- Fastens a plug-in card to its chassis by hand, and stays on the card when undone.
- All lengths run forward from the front face of the card's ear, which is 0.8 mm thick. An M3 x 0.5 nut begins 1.5 mm behind the ear.
- The screw slides in a fixed tube with a 5 mm bore and a 7.2 mm front face at 8.2 mm. That face must stop the screw and take its clamping force.
- A ledge at 1 mm, with a 3.5 mm hole, carries a 4.6 mm coil spring that pushes the head out. The spring is 11.7 mm long at rest.
- At rest the tip may not stand behind the ear. Driven home, it needs at least 3 mm in the nut.
- A plastic knob is moulded round the head and turns it with 0.2 N·m. Its skirt hooks behind the flange at the tube's front, which stops the screw at rest and keeps it on the card. A screwdriver should also work.
- Tension: 420 N. Quantity: 20,000 a year.

At rest the spring puts the head's underside at 12.7 mm. A tip flush with the ear's rear face then makes the screw 13.5 mm long under the head. The stroke to the tube's face is 4.5 mm, so 3 mm enters the nut.

This is a cold-heading job: C10C steel is ductile enough for the upset, and the M3 thread is rolled over the last 8 mm. Zinc plating protects it. At 420 N the thread sees 420/5.03 = 83 MPa.

The head has two steps. A 6.6 x 0.9 mm shoulder lands on the tube outside its 5 mm bore, and metal meets metal there. Above it, a 5.6 mm barrel is knurled to drive the knob: a smooth one has only friction to carry the 0.2 N·m, and can slip in the plastic. The knurl is straight, so that its ribs meet the turning squarely. Its 32 grooves, 0.25 mm deep and 1.7 mm long, are rolled into a barrel headed at 5.4 mm, and the ribs rise to 5.6 mm across. At that radius 0.2 N·m is 71 N, or 71/(32 x 0.25 x 1.7) = 5 MPa on the ribs' sides. A plain 5.4 mm rim closes the grooves in front, so the plastic in them also resists a pull on the knob.

A cross recess 1.6 mm deep takes a screwdriver and leaves half of the 3.2 mm head solid beneath it.

The model, in FreeCAD:

```python
"""Thumbscrew. z runs forward from the head's underside, which at rest is 12.7 mm in front of the ear's front face."""

import FreeCAD as App
import Part
from FreeCAD import Vector

PLATE_T = 0.8
FERRULE_L = 8.2
THREAD = 3
STROKE = 4.5
HEAD_D = 5.6
HEAD_H = 3.2
SHOULDER_D, SHOULDER_H = 6.6, 0.9
RECESS = (3.4, 0.8, 1.6)  # cross: span, arm, depth
BARREL_D = 5.4  # as headed; the knurl's ribs rise from it to HEAD_D
KNURL = (32, 0.25, 1.7)  # straight grooves: count, depth, length
KNURL_END = SHOULDER_H + KNURL[2]
HEAD_AT = FERRULE_L + STROKE
SCREW_L = HEAD_AT + PLATE_T


def turned(profile):
    """A round body about z from (diameter, z) corners."""
    points = [Vector(d / 2, 0, z) for d, z in profile]
    face = Part.Face(Part.makePolygon(points + points[:1]))
    return face.revolve(Vector(0, 0, 0), Vector(0, 0, 1), 360)


def knurl_grooves(z, count, depth, length):
    """V grooves round the barrel, to be cut from it. The knob's plastic fills them."""
    r = HEAD_D / 2
    outline = Part.makePolygon([
        Vector(r + depth, 0, z),
        Vector(r, depth, z),
        Vector(r - depth, 0, z),
        Vector(r, -depth, z),
        Vector(r + depth, 0, z),
    ])
    groove = Part.Face(outline).extrude(Vector(0, 0, length))
    return [groove.rotated(Vector(0, 0, 0), Vector(0, 0, 1), i * 360 / count) for i in range(count)]


def cross_recess(z, span, arm, depth):
    floor = z - depth
    return Part.makeBox(span, arm, depth, Vector(-span / 2, -arm / 2, floor)).fuse(
        Part.makeBox(arm, span, depth, Vector(-arm / 2, -span / 2, floor))
    )


screw = turned([(0, -SCREW_L), (THREAD - 0.8, -SCREW_L), (THREAD, 0.4 - SCREW_L), (THREAD, 0), (SHOULDER_D, 0), (SHOULDER_D, SHOULDER_H),
                (HEAD_D, SHOULDER_H), (HEAD_D, KNURL_END), (BARREL_D, KNURL_END), (BARREL_D, HEAD_H - 0.2), (HEAD_D - 1, HEAD_H), (0, HEAD_H)])
screw = screw.cut(knurl_grooves(SHOULDER_H, *KNURL))
screw = screw.cut(cross_recess(HEAD_H, *RECESS))

result = screw.removeSplitter()
Part.show(result)
```
